This sheet forms the outside and both long edges of an air shower's door leaf, 690 x 1,930 x 40. Edge channels and a foam core are bonded inside; a second skin closes the back between the long edges and brings its own top and bottom.

Datum: centre of the outer face, x toward the hinges, y up, z outward.

- Handle: M8 at (−270, 224) and (−270, −46).
- Closer: M5 at x = 84 and 246, y = 931.5 and 950.5.
- Hinges, on the edge x = 345, centred at y = −742, 573 and 773: each has M5 at ±38, z = −22, and at ±13, z = −12.
- Window: pane 406 x 656 round (0, 460), lapped by at least 10. A rubber strip grips the skin's edge; its groove's bottom measures 384 x 634.

The open door takes a 300 N shove at the handle. Wiped daily with isopropanol. 600 a year.

The skin is 1.0 stainless 304, laser-cut with all its holes and then folded along the two long edges only. Bonded to core and channels, thin sheet is stiff enough, and 304 needs no paint.

The folds go back the full 40. The hinges therefore sit on a continuous face, and their screws pass through the fold into the structure behind it. Top and bottom stay open for the other skin's folds, so no corner needs welding.

The window opening is 384.4 x 634.4. That leaves 0.2 a side to the bottom of the strip's groove and laps the pane by (406 − 384.4)/2 = 10.8.

Handle holes are 9 for M8; the closer's four and the hinges' twelve are 5.5 for M5. The long bends have an inside radius of 3. The hinge screws, 12 and 22 behind the face, lie well clear of it.

The part in CadQuery (millimetres):

```python
"""Outer skin."""

import cadquery as cq

FLOOR = 27
LONG_R = 3  # long bends have this inside radius
FIT = 0.2  # gap at a corner, a bonded edge or a sliding fit
CLEAR = {3: 3.4, 4: 4.5, 5: 5.5, 6: 6.6, 8: 9, 10: 11}
LEAF_W, LEAF_H, LEAF_GAP = 690, 1930, 5
LEAF_T = 40
SKIN = 1
LEAF_Y = FLOOR + LEAF_GAP + LEAF_H / 2
WINDOW_W, WINDOW_H, WINDOW_Y, BORDER = 430, 680, 1457, 25
GLAZING_WALL = 2
SKIN_OPENING = [side - 2 * (BORDER - GLAZING_WALL - FIT) for side in (WINDOW_W, WINDOW_H)]  # the skins lap the panes by 10.8
HANDLE_X = -270
HANDLE_Y = 1086
HANDLE_SPAN = 270
HINGE_YS = (255, 1570, 1770)
KNUCKLE = 14
HINGE_Z = KNUCKLE / 2
HINGE_HOLES = [(-38, -29), (-13, -19), (13, -19), (38, -29)]  # along and behind the pin
CLOSER_X = 165
CLOSER_Y = 1938
CLOSER_GRID = (162, 19)

HINGE_SCREWS = [(y + a, HINGE_Z + b) for y in HINGE_YS for a, b in HINGE_HOLES]


def block(w, h, top, r):
    """A block as long as the leaf, from the leaf's back up to the given height, its long top edges rounded."""
    return (
        cq.Workplane("XY", origin=(0, 0, -LEAF_T))
        .box(w, h, LEAF_T + top, centered=(True, True, False))
        .edges("|Y and >Z")
        .fillet(r)
    )


def pierce(plane, d, reach=5):
    """Round holes through the sheet that lies at the plane."""
    return plane.circle(d / 2).extrude(reach, both=True)


# A channel along y with its web under z = 0 and its legs down
skin = block(LEAF_W, LEAF_H, 0, LONG_R + SKIN).cut(block(LEAF_W - 2 * SKIN, LEAF_H, -SKIN, LONG_R))

window = (
    cq.Workplane("XY", origin=(0, WINDOW_Y - LEAF_Y, 0))
    .box(*SKIN_OPENING, 10)
    .edges("|Z")
    .fillet(0.5)
)
handle_holes = pierce(
    cq.Workplane("XY", origin=(HANDLE_X, HANDLE_Y - LEAF_Y, 0)).rarray(1, HANDLE_SPAN, 1, 2),
    CLEAR[8],
)
closer_holes = pierce(
    cq.Workplane("XY", origin=(CLOSER_X, CLOSER_Y - LEAF_Y, 0)).rarray(*CLOSER_GRID, 2, 2),
    CLEAR[5],
)
hinge_holes = pierce(
    cq.Workplane("YZ", origin=(LEAF_W / 2, 0, 0)).pushPoints([(y - LEAF_Y, z) for y, z in HINGE_SCREWS]),
    CLEAR[5],
)

result = skin.cut(window).cut(handle_holes).cut(closer_holes).cut(hinge_holes)
```
